A 19 kg battery, 420 mm wide, 176 long and 130 high, stands on a foam mat between two chassis webs, and this part holds it down. From the middle of the battery's top: the webs are 8 mm thick and centred at ±226, and their top edges are level with the battery once its mat is squeezed by 2 mm. Each has an M4 thread in its edge, made after welding, and the battery has two more at ±100. A hard stop pushes the battery with about 22 N, and sills of 5 mm make it jolt upwards. It must come out upwards with hand tools. 300 a year.

With webs and battery level, a flat bar does the job and needs no bends. I cut it by laser from 4 mm aluminium, 468 × 40 mm, so it reaches 4 mm past both webs. The outer screws draw it onto the webs' edges, and so press the battery 2 mm into its mat. The mat then keeps it from rattling.

The two inner screws tie the battery to the strap, which stops it from sliding lengthwise or across without any further brackets. All four holes are 4.5 mm, which leaves an M4 screw 0.25 mm to each side. Welded webs can stray by a millimetre or more, so the holes alone don't make up for that: the webs' threads must be drilled 452 mm apart after welding, with a strap or a jig as the template. Corners of radius 6 keep the bar from catching hands and cables. Four screws from above free the battery.

The model, in build123d:

```python
"""Battery strap."""

import math
from build123d import *

CLEAR = {3: 3.4, 4: 4.5, 5: 5.5, 6: 6.6, 8: 9, 10: 11, 16: 17.5}
PANEL_T = 4
ROCKER_X = 226
ROCKER_T = 8
ROCKER_OUT = ROCKER_X + ROCKER_T / 2
BATTERY_LUG_X = 100


def circle_of(radius, count, start=0):
    return [(radius * math.cos(a), radius * math.sin(a)) for k in range(count) for a in [math.radians(start + 360 * k / count)]]


def holes(points, diameter):
    """Round holes in the sketch at hand."""
    with Locations(*points):
        Circle(diameter / 2, mode=Mode.SUBTRACT)


STRAP_SCREWS = circle_of(ROCKER_X, 2) + circle_of(BATTERY_LUG_X, 2)

with BuildPart() as part:
    with BuildSketch():
        RectangleRounded(2 * ROCKER_OUT + 8, 40, 6)
        holes(STRAP_SCREWS, CLEAR[4])
    extrude(amount=PANEL_T)

result = part.part
```
